The knob of a fishing reel's handle turns on this spindle, which stands on the crank arm.

Datum: the arm's outer face. The arm is 5 mm of aluminium with a 7.0 mm hole and can be reached from both sides. An M7 x 0.5 ring nut, 2 mm high, will sit on the outer face. Two 6 x 10 x 3 ball bearings carry the knob, at 2.3 to 5.3 mm and 34 to 37 mm. An M3 x 6 screw with a 0.5 mm washer keeps the outer one on, without squeezing it.

The hand pushes sideways with up to 150 N, 42 mm from the arm. The spindle must not turn or work loose. Salt spray; 1,200 a year.

Bending settles this part. At the inner bearing's shoulder, 150 N × 39.7 mm is 5.96 Nm. On a 6 mm section that gives 282 MPa, so aluminium is out. I turn it in 420 stainless steel, which yields at about 345 MPa even when soft.

A thread into 5 mm of aluminium would work loose under a load that keeps changing direction. Instead the spindle comes through from the inner side, and the nut clamps the arm against a 10 mm head, 1.3 mm thick. The body is 6.99 mm, a close fit in the arm. Its thread ends at 2.3 mm, where the shoulder also supports the inner bearing. Medium thread locker keeps the nut, and the M3 screw at the other end, from working loose.

A spindle that is round all over turns with the nut unless someone grips the bearing journal and risks marking it. The head therefore has a hexagon socket in its middle, 3 mm across flats and 2 mm deep, so that a key can hold it from the inner side. The socket runs 0.7 mm past the head into the body, which keeps 1.8 mm of steel round its corners.

The 5.99 mm journal ends at 37.05 mm. The washer therefore rests on the spindle and leaves the bearing 0.05 mm free. A 2.5 mm hole, tapped M3 at its mouth, runs 24 mm down and stops 10.8 mm short of the shoulder, where bending is greatest.

The part in CadQuery (millimetres):

```python
"""Spindle. It comes through the arm from the inner side, and a ring nut clamps the arm against its head."""

import cadquery as cq

ARM_T = 5
HEAD_D = 10
HEAD_H = 1.3
SOCKET = (3, 2)  # across flats, depth
EYE_D = 7
KNOB_LOW = 1.3
SPINDLE_HOLLOW = 24
STEM_Z = 1
KNOB_SEAT = 33
KNOB_BEARING = (6, 10, 3)
EYE_FIT = EYE_D - 0.01
SPINDLE_FIT = KNOB_BEARING[0] - 0.01

top, shoulder = STEM_Z + KNOB_SEAT + 3.05, STEM_Z + KNOB_LOW
spindle = (
    cq.Workplane("XY", origin=(0, 0, -ARM_T - HEAD_H))
    .circle(HEAD_D / 2)
    .extrude(HEAD_H)
    .faces("<Z")
    .edges()
    .chamfer(0.5)
    .faces(">Z")
    .workplane()
    .circle(EYE_FIT / 2)
    .extrude(shoulder + ARM_T)  # ends in M7 x 0.5
    .faces(">Z")
    .workplane()
    .circle(SPINDLE_FIT / 2)
    .extrude(top - shoulder)
    .faces(">Z")
    .workplane()
    .cboreHole(2.5, 3, 8, SPINDLE_HOLLOW)
    .faces("<Z")
    .workplane()
    .polygon(6, SOCKET[0] / 0.75**0.5)  # a key holds the spindle here while the nut is tightened
    .cutBlind(-SOCKET[1])
)

result = spindle
```
